A thin rod beside a robot's forearm tilts the wrist. At each end it needs a piece that joins it to a crank pin through a ball bearing.

- Bearing: 4 x 11 x 4 mm. Its inner ring sits on a boss 7 mm across, which holds it 3 mm off the crank's flat face. A 7.6 mm screw head clamps it from outside.
- Rod: 7.9 mm diameter, with a 4 mm pin, 8 mm long, on its end. The rod's shoulder lies 17 mm from the bearing's axis, and the rod's centre line runs 4.5 mm off the crank's face.
- Load: 270 N along the rod, both ways.
- The crank turns through 130° and must not be touched.
- Dry use, 80 a year.

The piece is small and loaded both ways, so I mill it from 7075, 7 mm thick. Its middle lies 4.5 mm from the crank's face, which leaves 1 mm of air.

The bearing's seat is bored from outside, 5 mm deep, so the bearing lies 1 mm below the surface. A 9.5 mm hole behind it forms the ledge that stops the outer ring and clears the crank's 7 mm boss. The seat is bored to 10.99 mm, a light press fit on the 11 mm bearing: the ledge keeps the eye from moving outward, and only the press keeps it from sliding toward the crank.

Round the bearing the eye is 14.5 mm across. Both sides together leave about 27 mm² of metal, and 270 N makes 10 MPa there.

The body narrows to 9 mm at the rod, where a 4.1 mm hole, 9 mm deep, takes the pin with room for adhesive. Over the pin's 100 mm² the bond carries 2.7 MPa. The hole ends 2.5 mm short of the bearing's seat, so adhesive cannot reach the bearing.

The model, in build123d:

```python
"""Rod eye. The origin lies on the bearing's axis at mid-thickness; x runs toward the rod, y outward, and the crank's face is at y = -4.5."""

import functools
from math import acos, degrees
from build123d import *

EYE_BEARING = (4, 11, 4)
EYE_T = 7
EYE_D = 14.5
EYE_L = 17
PITCH_ROD_PIN = 8
X = Vector(1, 0, 0)
Y = Vector(0, 1, 0)
UP = (Align.CENTER, Align.CENTER, Align.MIN)
LEAD_IN = 0.4
TIGHT = 0.02
HOLES = []


def frame(at, way, x=None):
    """A place whose z points along way."""
    return Location(Plane(Vector(at), x_dir=x, z_dir=way))


def boss(at, way, d, length, mode=Mode.ADD):
    with Locations(frame(at, way)):
        Cylinder(d / 2, length, align=UP, mode=mode)


def cone(at, way, d0, d1, length, mode=Mode.SUBTRACT):
    with Locations(frame(at, way)):
        Cone(d0 / 2, d1 / 2, length, align=UP, mode=mode)


def hole(kind, at, way, d, depth, through=True, **more):
    HOLES.append(dict(kind=kind, at=Vector(at), way=Vector(way).normalized(), d=d, depth=depth, through=through, **more))
    boss(at, way, d, depth, Mode.SUBTRACT)


drilled = functools.partial(hole, "drill")


def seat(at, way, d, depth):
    """A bored seat with its lead-in; d is the finished bore."""
    hole("seat", at, way, d, depth, through=False)
    cone(at, way, d + 2 * LEAD_IN, d, LEAD_IN)


def wrapped(*circles):
    """The outline of a band round circles (x, y, r), given counter-clockwise."""
    with BuildSketch() as sketch:
        ends = []
        for (x0, y0, r0), (x1, y1, r1) in zip(circles, circles[1:] + circles[:1]):
            run = Vector(x1 - x0, y1 - y0)
            out = run.normalized().rotate(Axis.Z, -degrees(acos((r0 - r1) / run.length)))
            ends.append((Vector(x0, y0) + out * r0, Vector(x1, y1) + out * r1))
        with BuildLine():
            for (a, b), (c, _) in zip(ends, ends[1:] + ends[:1]):
                Line(a, b)
                TangentArc(b, c, tangent=b - a)
        make_face()
    return sketch.sketch


with BuildPart() as part:
    with BuildSketch(Plane.XZ) as outline:
        add(wrapped((0, 0, EYE_D / 2), (EYE_L - 1, -3.5, 1), (EYE_L - 1, 3.5, 1)))
    extrude(amount=EYE_T / 2, both=True)
    seat((0, EYE_T / 2, 0), -Y, EYE_BEARING[1] - TIGHT / 2, EYE_BEARING[2] + 1)
    drilled((0, -1.5, 0), -Y, 9.5, 2)
    drilled((EYE_L, 0, 0), -X, 4.1, PITCH_ROD_PIN + 1, through=False)

result = part.part
```
